- One sheet of a stator tooth. Twelve equal teeth, each wound alone, close to a ring round a ten-pole magnet rotor.
- Datum: shaft axis, tooth along x.
- Rotor: 74.8 mm across; it needs 0.6 mm of running gap. Field in the gap about 0.9 T, alternating at 333 Hz.
- Outside: the frame's bore is 129.92 mm. The closed ring must be 0.22 larger in effect.
- Coil: 40 turns of 1.42 mm wire over 0.25 mm insulation.
- End caps: a 2.8 mm peg at radius 60.
- A 3 mm clocking pin lies at radius 64.2, mostly in the tooth's back.
- Each tooth is 120 mm long and has to be handled as one piece before winding. A separate sheet ends each pack.
- Needed: 5.7 million a year.

At 333 Hz solid iron would overheat, so the tooth is built from 0.5 mm sheets of M400-50A. Millions a year make a progressive die the only sensible tool.

Each tooth gathers the field of 19.9 mm of bore. A shank 12 mm wide then runs at 0.9 x 19.9/12 = 1.5 T, still short of hard saturation. The bore is 76 mm, and the shoes leave 4 mm slot mouths.

Two half-sheared pegs, 2 mm across and 0.3 high, press into the sheet before, so the die delivers packs that hold together. One side of the yoke ends in a V tongue and the other in a groove, at radius 61.5, which line neighbours up.

Of the 0.22 mm, 0.08 lies in the 130 mm rim. The rest is in the width of the teeth, 0.037 a joint, so the frame presses the joints shut. A 3 mm hole takes the cap's peg and a 3 mm groove in the back takes the pin.

The model, in CadQuery:

```python
"""Stator lamination."""

import math
import cadquery as cq

TEETH = 12
STATOR_OD, STATOR_BORE = 130, 76
SHRINK_FIT, RIM_FIT = 0.22, 0.08
JOINT_FIT = math.pi * (SHRINK_FIT - RIM_FIT) / TEETH
SHEET = 0.5
INTERLOCK_D, INTERLOCK_H, INTERLOCK_FIT = 2, 0.3, 0.02  # half-sheared pegs: the die presses each sheet into the one before
TOOTH_INTERLOCKS = [(43, 0), (53, 0)]
TOOTH_W, TOOTH_TIP, TOOTH_ROOT, SLOT_MOUTH, SLOT_R = 12, 39.5, 56, 4, 0.5
TONGUE_R, TONGUE_W, TONGUE_H = 61.5, 4, 1.2
PEG_R = 60
PEG_HOLE = 3
BACK_GROOVE, BACK_GROOVE_R = 3, 64.2


def polar(r, angle):
    return r * math.cos(math.radians(angle)), r * math.sin(math.radians(angle))


def turned_by(point, angle):
    x, y = point
    c, s = polar(1, angle)
    return x * c - y * s, x * s + y * c


HALF_PITCH = math.radians(180 / TEETH)


def slot_side(x, gap):
    """The point at x, beside the tooth that lies along x, which is gap short of the slot's middle."""
    return x, x * math.tan(HALF_PITCH) - gap / math.cos(HALF_PITCH)


def tooth_side(side):
    """One side of a tooth from the bore to the rim: shoe, flank and yoke, which ends in a tongue on one side and a groove on the other."""
    flank = [slot_side(STATOR_BORE / 2 - 2, SLOT_MOUTH / 2), slot_side(TOOTH_TIP, SLOT_MOUTH / 2), (TOOTH_TIP, TOOTH_W / 2),
             (TOOTH_ROOT, TOOTH_W / 2), slot_side(TOOTH_ROOT, -JOINT_FIT / 2)]
    joint = [(TONGUE_R - TONGUE_W / 2, 0), (TONGUE_R, TONGUE_H), (TONGUE_R + TONGUE_W / 2, 0), (STATOR_OD, 0)]
    return [(x, side * y) for x, y in flank] + [turned_by((r, y + side * JOINT_FIT / 2), side * 180 / TEETH) for r, y in joint]


ring = cq.Workplane("XY").circle(STATOR_OD / 2).circle(STATOR_BORE / 2).extrude(SHEET)

tooth = (
    cq.Workplane("XY")
    .polyline(tooth_side(-1) + tooth_side(1)[::-1])
    .close()
    .extrude(SHEET)
    .edges("|Z")
    .filter(lambda e: abs(abs(e.Center().y) - TOOTH_W / 2) < 0.01)
    .fillet(SLOT_R)
    .intersect(ring)
)

peg_hole = cq.Workplane("XY").center(PEG_R, 0).circle(PEG_HOLE / 2).extrude(SHEET)
back_groove = cq.Workplane("XY").center(BACK_GROOVE_R, 0).circle(BACK_GROOVE / 2).extrude(SHEET)

interlock_pockets = cq.Workplane("XY").pushPoints(TOOTH_INTERLOCKS).circle(INTERLOCK_D / 2).extrude(INTERLOCK_H)
interlock_pegs = (
    cq.Workplane("XY", origin=(0, 0, SHEET))
    .pushPoints(TOOTH_INTERLOCKS)
    .circle((INTERLOCK_D + INTERLOCK_FIT) / 2)
    .extrude(INTERLOCK_H)
)

result = tooth.cut(peg_hole).cut(back_groove).cut(interlock_pockets).union(interlock_pegs)
```
